Background: a toy robot rolls on two wheels that children push on and pull off, from either face. This is the wheel's body; 10,000 are needed a year. Datum: wheel's axis and middle plane, mm.
- Hub: a 12.2 peg on the axis, 8.4 long, and a second 11.2 beside it, 7.6 long. Both have flats 11 apart, parallel to the line of the pegs. The hub's stop, about 17.4 across, meets the wheel 5 from the middle plane.
- The axial peg has two sprung tongues, square to the line of the pegs, that reach radius 6.1 and give way by 0.5. They must catch at the middle plane.
- Tyre: a rubber ring, 53 inside, 4 thick. It should run at 65 outside and never creep.
- Faces: a 3 mm plywood disc, 49.6 across, glued on each side. Its thickness varies, and the fit on the hub mustn't.
- The robot's body begins 9.8 from the middle plane.
- Loads: 4 N steady, 0.17 N·m, and 1 m drops of a 0.6 kg robot.

Fitting from either face means that both faces are alike, so I build the rim about its middle plane. It is moulded in ABS, which takes knocks and glues well to wood. A 2.4 mm web joins rim and bores.

The tyre's groove has a floor 57 mm across, so the 53 mm ring is stretched 7.5% and grips. The groove is an undercut, and two slides in the mould form it.

The moulded eye round the two bores ends exactly 5 mm from the middle and takes the hub's stop. The plywood lies on a ledge at 1.8 mm, with 0.2 mm for glue, so the wheel's position doesn't depend on the wood.

The bores have 0.2 mm of play and are nearly straight, with R1.5 mouths to guide a child's aim. On the middle plane two bars stand in each bore, 5.6 mm from its axis, and the tongues catch 0.5 mm behind them. A wheel put on by the wrong bore will wobble.

The model, in FreeCAD:

```python
"""Wheel rim. Alike on both faces; its origin lies in the tyre's plane."""

from math import radians, sin, tan

import FreeCAD as App
import Part
from FreeCAD import Vector

DRAFT = 1
RIB_DRAFT = 0.6
LEAN = 3  # draft of the ledge round the eye
PLY, PLY_GAP, GLUE = 3, 0.3, 0.2  # each seat is deeper than its plywood by the glue line
WHEEL_D = 65
WHEEL_W = 13.6
CORD = 4
RIM_R, CROWN_R, RIM_LIP = 31.1, 27.6, 2.4
DISC_D, EYE_FACE = 49.6, 5
DISC_SEAT = EYE_FACE - PLY - GLUE
WEB, LEDGE = 2.4, 1.8
PEG_D = 12.2
PEG_APART = 11.2
EYE_D, EYE_PLAY, EYE_MOUTH_R = 17.8, 0.2, 1.5
EYE_BORE = PEG_D + EYE_PLAY
TONGUE_CATCH = 0.5
BAR_Y, BAR_CREST = PEG_D / 2 - TONGUE_CATCH, 0.2  # the bars in the eye, behind which the tongues click
DETENT_RAMP = 40


def slope(angle):
    return tan(radians(angle))


def extrude_drafted(d, amount, angle=DRAFT):
    """Extrudes a circle up or down; it narrows by the draft angle as it goes."""
    height = abs(amount)
    solid = Part.makeCone(d / 2, d / 2 - height * slope(angle), height)
    if amount < 0:
        solid = solid.rotated(Vector(0, 0, 0), Vector(1, 0, 0), 180)
    return solid


def eight(shape):
    """The shape at the wheel's two holes, the second toward +x."""
    return [shape, shape.rotated(Vector(PEG_APART / 2, 0, 0), Vector(0, 0, 1), 180)]


def outline(half):
    """Edges through the (x, z, fillet radius) corners of the upper half, then back through their mirror images."""
    corners = half + [(x, -z, r) for x, z, r in reversed(half)]
    points = [Vector(x, 0, z) for x, z, r in corners]
    edges = []
    start = points[0]
    for i in range(1, len(points) - 1):
        corner, r = points[i], corners[i][2]
        if r:
            u = (points[i - 1] - corner).normalize()
            v = (points[i + 1] - corner).normalize()
            half_angle = u.getAngle(v) / 2
            first = corner + u * (r / tan(half_angle))
            middle = corner + (u + v).normalize() * (r / sin(half_angle) - r)
            last = corner + v * (r / tan(half_angle))
            edges.append(Part.LineSegment(start, first).toShape())
            edges.append(Part.Arc(first, middle, last).toShape())
            start = last
        else:
            edges.append(Part.LineSegment(start, corner).toShape())
            start = corner
    edges.append(Part.LineSegment(start, points[-1]).toShape())
    return edges


def revolve(edges):
    return Part.Face(Part.Wire(edges)).revolve(Vector(0, 0, 0), Vector(0, 0, 1), 360)


groove, pocket, crown = (WHEEL_D - CORD) / 2, DISC_D / 2 + PLY_GAP, WHEEL_W / 2

# the hole takes the hub from either face, and has a nearly straight bore and round mouths
hole = revolve(outline([
    (EYE_BORE / 2, 0, 0),
    (EYE_BORE / 2 + EYE_FACE * slope(RIB_DRAFT), EYE_FACE - 0.1, EYE_MOUTH_R),
    (EYE_D / 2 - 1, EYE_FACE + 0.1, 0),
    (0, EYE_FACE + 0.1, 0),
]))

# two bars for the hub's tongues, on the parting
crest, foot = BAR_CREST / 2, BAR_CREST / 2 + 1 / slope(DETENT_RAMP)
bar = Part.Face(Part.makePolygon([
    Vector(-EYE_BORE / 2, BAR_Y, -crest),
    Vector(-EYE_BORE / 2, BAR_Y + 1, -foot),
    Vector(-EYE_BORE / 2, BAR_Y + 1, foot),
    Vector(-EYE_BORE / 2, BAR_Y, crest),
    Vector(-EYE_BORE / 2, BAR_Y, -crest),
])).extrude(Vector(EYE_BORE, 0, 0))
hole = hole.cut([bar, bar.rotated(Vector(0, 0, 0), Vector(0, 0, 1), 180)])

section = outline([
    (groove, CORD / 2, 0),
    (RIM_R, CORD / 2 + 0.15 * (RIM_R - groove) / (RIM_R + 1 - groove), 0),
    (RIM_R, RIM_LIP, 0),
    (RIM_R - 0.15, RIM_LIP + 2.4, 3),
    (CROWN_R, crown + 0.5, 1.8),
    (pocket + 0.1, EYE_FACE, 0),
    (pocket, DISC_SEAT, 0),
    (pocket - LEDGE, DISC_SEAT, 0),
    (pocket - LEDGE - 0.8, WEB / 2, 0),
    (0, WEB / 2, 0),
])
section.append(Part.Arc(
    Vector(groove, 0, -CORD / 2), Vector(groove - CORD / 2, 0, 0), Vector(groove, 0, CORD / 2)
).toShape())
rim = revolve(section)

eyes = []
for s in (-1, 1):
    # the discs lie on a ledge round the eye
    eyes += eight(extrude_drafted(EYE_D + 2 * LEDGE, s * DISC_SEAT, LEAN))
    eyes += eight(extrude_drafted(EYE_D, s * EYE_FACE))
rim = rim.multiFuse(eyes).removeSplitter()
rim = rim.cut(eight(hole)).removeSplitter()

result = rim
Part.show(result)
```
